Three or four fingers pull on the inside of a long loop in a pair of tailor's scissors, often for an hour. The loop is hard polypropylene and needs a comfortable lining.

- Positions are from the scissors' pivot axis. The loop's inner wall spans x = -18 to 20 and y = -41.5 to -114, and is 9 mm high.
- At mid-height that wall bulges inward, by 0.5 to 1 mm over most of its length and by up to 3.1 mm near (16, -89), where it covers a steel tang.
- The fingers press toward +x with up to 150 N, mostly between y = -57 and -90.
- The clear opening left must be at least 55 mm long, and 16 mm wide at its middle.
- The lining must not slip, turn or come out, with damp hands.
- No hard or sharp edge may touch the skin.
- Yearly need: 200,000.

Soft, grippy and permanently fixed points to a thermoplastic elastomer, shot into the finished loop as a second moulding. It bonds to the polypropylene, and the wall's bulge keys it against being pushed out.

The section is a smooth arch: narrowest opening at mid-height, flaring toward both faces, so the fingers meet a round surface. At the seam I leave a flat land 0.5 mm wide, because a feather edge would mould badly and peel.

Measured from the seam to the narrowest part of the opening, the liner is deepest on the pressed side, up to 5.7 mm near y = -74. That leaves about 3 mm over the bulge there, and about 1.6 mm where the bulge is largest. The opening that remains is about 65 mm long and 18 mm wide at its middle.

CAD program (FreeCAD, mm):

```python
"""Finger liner."""

import FreeCAD as App
import Part
from FreeCAD import Vector

BLADE_T = 2.8
FINGER_RIM_T = 9                # height of the loop's inner wall
FINGER_MID = -BLADE_T / 2       # the loop's middle plane; z = 0 is the plane where the blades meet
FINGER_LOOP = [(-17, -74.5, -13, -73.8, 3, 0.5), (-13.5, -89.5, -9.5, -88, 3, 0.5), (-6, -104.5, -2.5, -101.8, 2.7, 0.5),
               (5, -114, 6.8, -109.5, 2.4, 1), (15.5, -113, 12.8, -109.2, 2.6, 1), (20, -103, 16, -103, 3, 1.8),
               (16, -89, 11.5, -90.5, 2.8, 3.1), (11, -74, 5.5, -75.5, 2.8, 2.6), (7, -57.5, 2.7, -58.7, 2.6, 1),
               (2.5, -45.5, -0.5, -47.8, 2.7, 0.5), (-6, -41.5, -5.7, -45, 2.8, 0.5), (-14.5, -47.5, -11.3, -49.3, 2.8, 0.5),
               (-18, -58.5, -13.8, -59, 3, 0.5)]
LAND = 0.5                      # flat of rim and liner on each side of their seam
FLARE = [(0, 0), (0.3, 0.05), (0.6, 0.24), (0.85, 0.58), (1, 1)]  # the liner's section: share of height, share of width


def spline(points, steps, start):
    """A cubic spline through the points at the given parameters, with the tangent start at both ends."""
    last = len(points) - 1
    spans = [b - a for a, b in zip(steps, steps[1:])]

    # tangents that make the curvature continuous, found by repeated sweeps
    tangents = [start] * len(points)
    for _ in range(60):
        for i in range(1, last):
            a, b = spans[i - 1], spans[i]
            chords = (points[i] - points[i - 1]) * (3 * b / a) + (points[i + 1] - points[i]) * (3 * a / b)
            tangents[i] = (chords - tangents[i - 1] * b - tangents[i + 1] * a) * (1 / (2 * (a + b)))

    poles = [points[0], points[0] + start * (spans[0] / 3)]
    for i in range(1, last):
        p = points[i] + tangents[i] * (spans[i] / 3)
        q = points[i + 1] - tangents[i + 1] * (spans[i] / 3)
        poles.append(p - (q - p) * (spans[i - 1] / spans[i]))
    poles += [points[last] - start * (spans[-1] / 3), points[last]]

    curve = Part.BSplineCurve()
    curve.buildFromPolesMultsKnots(poles, [4] + [1] * (last - 1) + [4], steps, False, 3)
    return curve


def loop_section(loop, z, throat=0.0, waist=0.0, out=0.0):
    """A smooth closed curve at height z: the seam, moved a share of the way to the throat or to the waist, then out by so many mm."""
    seam, points = [], []
    for x, y, throat_x, throat_y, _, waist_w in [*loop, loop[0]]:
        inward = Vector(throat_x - x, throat_y - y, 0)
        seam.append(Vector(x, y, z))
        points.append(seam[-1] + inward * throat + Vector(inward).normalize() * (waist * waist_w - out))
    steps = [0.0]
    for a, b in zip(seam, seam[1:]):
        steps.append(steps[-1] + (b - a).Length)
    start = (points[1] - points[-2]) * (1 / (steps[1] + steps[-1] - steps[-2]))
    return Part.Wire([spline(points, steps, start).toShape()])


def lofted(sections):
    """A loft upward from z = 0, with its mirror image below."""
    half = Part.makeLoft(sections, True, False, False, 8)
    return half.fuse(half.mirror(Vector(0, 0, 0), Vector(0, 0, 1)))


def seat(loop, thick):
    """The room that the liner takes in the handle, opening and all."""
    return lofted([loop_section(loop, 0, waist=1), loop_section(loop, thick / 2)])


def opening(loop, thick):
    """The finger hole, which flares from its throat toward both faces."""
    return lofted([loop_section(loop, h * thick / 2, throat=1 - f, out=-LAND * f) for h, f in FLARE])


result = (
    seat(FINGER_LOOP, FINGER_RIM_T)
    .cut(opening(FINGER_LOOP, FINGER_RIM_T))
    .translated(Vector(0, 0, FINGER_MID))
)
Part.show(result)
```
